In an indoor gripper on unoiled air, 600 a year, this rod joins the piston to two finger arms, with up to 495 N along it and 132 N across. From its rear end, which bears in a 10 mm piston socket 5 mm deep and is held by an M5 x 12 screw reaching 7 mm in, the axis of a 4 x 11.8 mm cross pin lies at 51.75 mm; the pin carries two 3.4 mm long rollers, and 12 mm wide arms come in from both sides, tilt up to 15 degrees and reach 8.2 mm behind the pin. With the rod drawn back, a 10 mm bush surrounds it from 22.4 to 34.4 mm, with a lip seal just behind; the rod then moves 7.6 mm forward, its front end between walls 12.1 mm apart, in an 18 mm pocket with its floor at 38.6 mm.

Arms from both sides and a pin held at both ends call for a fork. Its 7 mm gap takes two rollers with 0.2 mm to spare, and its throat lies 9 mm behind the pin, 0.8 mm clear of the tilted arms. The prongs are 2.4 mm thick, and their holes are 0.02 mm tight on the pin.

The fork is turned to 15 mm and milled to 11.8 mm across its flats. Between the walls these stop the rod from turning while the piston screw is tightened.

The shank is ground to 9.97 mm for bush and seal, with a run-out before the fork. A 20° lead at the rear end, down to 9.1 mm, lets the seal slide on uncut.

With the rod forward, the pin is 31 mm ahead of the bush's middle: 132 × 31 / 97 = 42 MPa. Stainless 303 carries that, turns easily and needs no coating in unoiled air.

The part in build123d (millimetres):

```python
"""Rod."""

from math import radians, tan
from build123d import *

PLAY = 0.03  # clearance of ground and reamed fits
LEAD = 0.3  # lead-in chamfer of holes and seats
PIN_GRIP = 0.02  # interference of pressed pins; the limits of pin and hole leave 0.006 of it at the least
TAP_DRILL = {3: 2.5, 4: 3.3, 5: 4.2}
PIVOT_Z = 83
RING_Z = 2.6
CAP_L = 8.6
RING_T = 1.2
SOCKET_Z = 16  # the rod's end bears here
SCREW_M = 5
BUMPER_T = 3
BUMPER_SUNK = 2
ROD_D, ROD_LEAD, ROD_LEAD_ANGLE, ROD_THREAD, ROD_DRILL = 10, 1.2, 20, 9, 12
ROD_RELIEF_D, ROD_RELIEF_W = 9.4, 2  # run-out for the grinding wheel
FORK_D, FORK_T, FORK_GAP, FORK_CHAMFER = 15, 11.8, 7, 0.5
FORK_NOSE, FORK_THROAT, FORK_BACK = 4.5, 9, 12  # each from the drive pin; the throat clears the arms with the bumper squeezed
DRIVE_PIN_D = 4  # needle roller DIN 5402 4 x 11.8, pressed flush into both prongs
OVERTRAVEL = 1.85  # rod travel from parallel fingers to the closed stop
CAP_Z = RING_Z + RING_T
CAP_FACE_Z = CAP_Z + CAP_L
BUMPER_PROUD = BUMPER_T - BUMPER_SUNK
PISTON_SHUT_Z = CAP_FACE_Z + BUMPER_PROUD
ROD_PIN_Z = PIVOT_Z - OVERTRAVEL - PISTON_SHUT_Z - SOCKET_Z
ROD_SHANK_L, ROD_L = ROD_PIN_Z - FORK_BACK, ROD_PIN_Z + FORK_NOSE
ROD_TIP_D = ROD_D - PLAY - 2 * ROD_LEAD * tan(radians(ROD_LEAD_ANGLE))
ON_BASE = (Align.CENTER, Align.CENTER, Align.MIN)


def half_section(*points):
    """Half the section of a turned shape, from (diameter, z) points."""
    with BuildSketch(Plane.XZ) as section:
        Polygon(*[(d / 2, z) for d, z in points], align=None)
    return section.sketch


def drilled(d, depth, angle=140):
    """The room that a drill leaves under z = 0: full size down to depth, then its point."""
    with BuildPart() as room:
        revolve(half_section((0, 0), (d, 0), (d, -depth), (0, -depth - d / 2 / tan(radians(angle / 2)))), Axis.Z)
    return room.part


def tapped(m, thread, depth):
    """The room of a blind tapped hole under z = 0, with its chamfer."""
    with BuildPart() as room:
        revolve(half_section((0, 0), (m + 2 * LEAD, 0), (m, -LEAD), (m, -thread), (0, -thread)), Axis.Z)
        add(drilled(TAP_DRILL[m], depth))
    return room.part


shank, relief_z = ROD_D - PLAY, ROD_SHANK_L - ROD_RELIEF_W
section = half_section(
    (0, 0), (ROD_TIP_D, 0), (shank, ROD_LEAD), (shank, relief_z), (ROD_RELIEF_D, relief_z), (ROD_RELIEF_D, ROD_SHANK_L),
    (FORK_D - 2 * FORK_CHAMFER, ROD_SHANK_L), (FORK_D, ROD_SHANK_L + FORK_CHAMFER),
    (FORK_D, ROD_L - FORK_CHAMFER), (FORK_D - 2 * FORK_CHAMFER, ROD_L), (0, ROD_L),
)
thread = tapped(SCREW_M, ROD_THREAD, ROD_DRILL)
with BuildPart() as rod:
    revolve(section, Axis.Z)
    with Locations(Rotation(180, 0, 0)):
        add(thread, mode=Mode.SUBTRACT)

    # Fork: two flats that run between the cheeks, the gap with its lead-in, and the seat of the drive pin
    Box(2 * FORK_D, FORK_T, ROD_L, align=ON_BASE, mode=Mode.INTERSECT)
    with Locations((0, 0, ROD_PIN_Z - FORK_THROAT)):
        Box(2 * FORK_D, FORK_GAP, ROD_L, align=ON_BASE, mode=Mode.SUBTRACT)
    with BuildSketch(Plane.YZ):
        with Locations((0, ROD_L)):
            RegularPolygon(FORK_GAP / 2 + LEAD, 4)
    extrude(amount=FORK_D, both=True, mode=Mode.SUBTRACT)
    with Locations(Plane((0, FORK_T / 2, ROD_PIN_Z), z_dir=(0, 1, 0))):
        CounterSinkHole((DRIVE_PIN_D - PIN_GRIP) / 2, DRIVE_PIN_D / 2 + LEAD, FORK_T, 90)

result = rod.part
```
